The right forearm's cradle hangs from the end of a lever by this piece, which swivels with it. Take as datum the vertical swivel axis at the underside of the lever's washer: a 10.04 mm stud is pressed in there, pointing up. The cradle tilts in a cap with a 16.04 mm spigot, 5.5 mm long, whose axis is horizontal and points at the patient, 20 mm toward the hand and 40 mm below the datum. The cap's shoulder seats 18 mm from the swivel axis, and the cradle's flange starts at 24.5 mm. Two 3 mm pins stand 5 mm out of that flange toward the swivel axis, 14 mm from the tilt axis and, with the cradle level, 84° above and below the direction of the hand. They end the tilt against this piece, just past 35.5° hand up and 40° hand down. Arm and cradle weigh 59 N, acting 81.5 mm out from the swivel axis. Sixty are needed a year.

Two press fits at right angles, 40 mm apart in height, suit one bent plate. It is laser-cut from 5 mm S355, bent once through 90° with a 7.5 mm inside radius, and its two holes are finished to 10 and 16 mm for the press fits.

The load hangs to one side, so it bends the plate at the stud: 59 N × 81.5 mm = 4.8 N m. With a 20 mm strip and a 10 mm hole, 10 mm of width remains, a modulus of 42 mm³, and the stress is 115 MPa. That is about a third of the steel's yield.

The upright leg lies between 18 and 23 mm from the swivel axis. The cap's shoulder seats on its inner face, and 1.5 mm stays free to the cradle's flange. The leg steps 20 mm toward the hand and ends in a 24 mm round eye, which leaves 4 mm round the spigot. Rounded corners ease that step. The cradle's pins pass the eye with 0.5 mm to spare and stop against the step: one in its 5 mm inner corner, the other on its lower edge.

The model, in build123d:

```python
"""Right hanger. z = 0 is the plate's underside, 5 mm below the brief's datum; the hand is toward -y."""

import math
from build123d import *

HEAD_H = 18
STUD_D = 10
WASHER_T = 1
HANGER_T, HANGER_W, HANGER_R, HANGER_IN, HANGER_AHEAD, HANGER_DROP, HANGER_EYE = 5, 20, 7.5, 23, 20, 50, 24
HANGER_TOP = HEAD_H / 2 + WASHER_T
CAP_SPIGOT = 16


def outline(corners, plane=Plane.XY):
    """A polygon; a third number rounds that corner."""
    with BuildSketch(plane) as sketch:
        Polygon(*[c[:2] for c in corners], align=None)
        for x, y, radius in (c for c in corners if len(c) == 3):
            fillet(sketch.vertices().sort_by_distance((x, y, 0))[0], radius)
    return sketch.sketch


def facing(at, way):
    """A place whose z looks that way."""
    return Plane(origin=at, z_dir=way).location


def neutral(radius, thickness):
    """Where the neutral fibre lies in a bend."""
    return 0.38 if radius <= thickness else 0.43 if radius <= 3 * thickness else 0.5


def bend_zones(thickness, steps, way=1):
    """(flat length, inner radius, angle) steps out from x = 0, as (start, end, radius, angle) in the flat."""
    zones, x = [], 0
    for length, radius, angle in steps:
        start = x + length
        x = start + math.radians(abs(angle)) * (radius + neutral(radius, thickness) * thickness)
        zones.append((way * start, way * x, radius, angle))
    return zones


def folded(flat, thickness, ahead, behind=()):
    """A flat blank, bent across x in the zones ahead of x = 0 and behind it."""
    def between(a, b):
        cut = flat & Face.make_rect(abs(b - a), 4000, Plane(((a + b) / 2, 0, 0)))
        return cut.faces() if cut else []

    with BuildPart() as piece:
        for way, zones in ((1, ahead), (-1, behind)):
            place, x = Location(), 0
            for start, end, radius, angle in [*zones, (way * 4000, 0, 0, 0)]:
                for face in between(x, start):
                    extrude(place * face, thickness, dir=Plane(place).z_dir)
                if angle:
                    axis = Axis((start, 0, thickness + radius if angle > 0 else -radius), (0, -way * angle, 0))
                    for box in (face.bounding_box() for face in between(start, end)):
                        edge = Face.make_rect(box.size.Y, thickness, Plane((start, box.center().Y, thickness / 2), (0, 1, 0), (1, 0, 0)))
                        revolve(place * edge, axis.located(place), abs(angle))
                    place, x = place * Pos(axis.position) * Rot(0, -way * angle, 0) * Pos(-axis.position) * Pos(start - end, 0, 0), end
    return piece.part


def hanger_blank(side):
    """The flat under the lever's head is the base; x runs toward the patient."""
    zones = bend_zones(HANGER_T, [(HANGER_IN - HANGER_T - HANGER_R, HANGER_R, -90)])
    knee, half = zones[0][1], HANGER_W / 2
    eye = (knee + HANGER_DROP - HANGER_TOP - HANGER_T - HANGER_R, side * HANGER_AHEAD)
    with BuildSketch() as blank:
        add(outline([(x, side * y, *r) for x, y, *r in [(0, -half), (eye[0] + half, -half, 16), (eye[0] + half, HANGER_AHEAD), (eye[0] - half, HANGER_AHEAD), (eye[0] - half, half, 5), (0, half)][::side]]))
        Circle(half)
        with Locations(eye):
            Circle(HANGER_EYE / 2)
    return blank.sketch, HANGER_T, zones


HANGER_EYE_Z = HANGER_TOP + HANGER_T - HANGER_DROP
side = -1

with BuildPart() as piece:
    add(folded(*hanger_blank(side)))
    Hole(STUD_D / 2, 2 * HANGER_T)
    with Locations(facing((HANGER_IN, side * HANGER_AHEAD, HANGER_EYE_Z), (1, 0, 0))):
        Hole(CAP_SPIGOT / 2, 2 * HANGER_T)

result = piece.part
```
